- A child of three turns this fastener in and out of a toy rover, about 100 times in its life. Damp grass; it mustn't rust.
- Datum: the face on which its head bears; depths run from there.
- Two places hold a bumper half, 6 mm thick with an 8.3 mm hole. Half turns of inside thread start 13.1 and 18.1 deep.
- One place closes a pivot: a bore of at least 8.3 mm, nearly one turn of thread from 19.1 to 21.4 deep, and the nut's outer face at 24.
- Inside threads: 2.5 pitch, 6.4 across their crests.
- Screwdriver: cross tip, 6 mm across its end and 8.3 across 4.5 mm further up; fins 1.8 and 2.3 thick there.
- Worst load: 149 N across it, 6 mm deep, where bumper meets chassis.
- 150,000 a year.

One length has to suit both jobs. 24 mm ends flush with the pivot's nut and passes both half turns behind the bumper.

I mould it in acetal, which slides well in other plastics and can't rust. The thread is 8 mm over a 6 mm root and runs for 18 mm. The mould splits along the screw, so the thread has two small flats, 7.6 mm apart, that keep any flash out of the mating thread. The first 6 mm is a plain 8.1 mm shank, which fills the bumper's hole.

The 149 N acts where the thread begins. A 6 mm root with a core of about 3.3 mm leaves 20 mm², so the shear is about 8 MPa.

The head is 14 mm across and 6.5 high, large enough for a cross recess 10 mm wide and 4.5 deep. Its 2.6 mm slots let the driver in easily. A hole from the tip thins the section, and a cone at the end helps the thread to start.

The model, in CadQuery:

```python
"""Short screw."""

import math
import cadquery as cq

DRAFT = 1.0
SLOPE = math.tan(math.radians(DRAFT))
DEEP = 0.6 * SLOPE  # the smaller draft of deep ribs and core pins
THREAD_D, ROOT_D, PITCH, THREAD_L, THREAD_FLATS = 8, 6, 2.5, 18, 7.6
FLANK_PLAY = 0.3
HEAD_D, HEAD_H = 14, 6.5
CROSS_SPAN, CROSS_W, CROSS_DEPTH = 10, 2.6, 4.5
SHORT_SCREW = 24
NUT_H, NUT_LIP = 4.5, 2.6  # the round nut on the dish's pivot
CHEEK_Y = 9.25
CHEEK_FLOAT = 0.5


def cross(span, width):
    a, b = span / 2, width / 2
    return [(a, -b), (a, b), (b, b), (b, a), (-b, a), (-b, b), (-a, b), (-a, -b), (-b, -b), (-b, -a), (b, -a), (b, -b)]


def screw_turn(length, lip):
    """Degrees at which a tight screw stands, its flank on a lip that starts so far below its seat."""
    return 360 * (PITCH / 2 - FLANK_PLAY - (length - lip)) / PITCH % 360


def screw(length, lip):
    """Origin under the head. The thread has two small flats where the mould parts; the cross stands square when the screw is tight in the place named: here the pivot, while in the bumper it ends 25 degrees off."""
    root, crest = ROOT_D / 2, THREAD_D / 2
    helix = cq.Wire.makeHelix(PITCH, PITCH, crest)
    ridge = (
        cq.Workplane("XZ")
        .polyline([(root - 0.2, -0.95), (crest, -0.25), (crest, 0.25), (root - 0.2, 0.95)])
        .close()
        .sweep(cq.Workplane(obj=helix), isFrenet=True)
    )

    part = cq.Workplane("XY", origin=(0, 0, -length - 4)).circle(root).extrude(THREAD_L + 8)
    for k in range(math.ceil(THREAD_L / PITCH)):
        part = part.union(ridge.translate((0, 0, k * PITCH - length)))
    part = part.intersect(
        cq.Workplane("XY", origin=(0, 0, -length))
        .rect(THREAD_FLATS, THREAD_D + 2)
        .extrude(THREAD_L + 0.5)
    )
    tip = cq.Solid.makeCone(ROOT_D / 2 - 0.8, ROOT_D / 2 + 27, 32, cq.Vector(0, 0, -length - 1))
    part = part.intersect(cq.Workplane(obj=tip))

    shank = (
        cq.Workplane("XY", origin=(0, 0, THREAD_L - length))
        .circle((THREAD_D + 0.1) / 2)
        .extrude(length - THREAD_L)
    )
    head = cq.Workplane("XY").circle(HEAD_D / 2).extrude(HEAD_H).faces(">Z").edges().fillet(0.7)
    part = part.union(shank).union(head)

    narrowing = 2 * CROSS_DEPTH * 2 * SLOPE
    recess = (
        cq.Workplane("XY", origin=(0, 0, HEAD_H))
        .polyline(cross(CROSS_SPAN, CROSS_W))
        .close()
        .workplane(offset=-CROSS_DEPTH)
        .polyline(cross(CROSS_SPAN - narrowing, CROSS_W - narrowing))
        .close()
        .loft(ruled=True)
        .rotate((0, 0, 0), (0, 0, 1), -screw_turn(length, lip))
    )
    part = part.cut(recess)

    core_l = length - 0.5
    core = cq.Solid.makeCone(3.7 / 2, 3.7 / 2 - DEEP * core_l, core_l, cq.Vector(0, 0, -length))
    return part.cut(cq.Workplane(obj=core))  # cored from the tip


SLEEVE_L = 2 * (CHEEK_Y + CHEEK_FLOAT)

result = screw(SHORT_SCREW, SLEEVE_L + NUT_H - NUT_LIP)
```
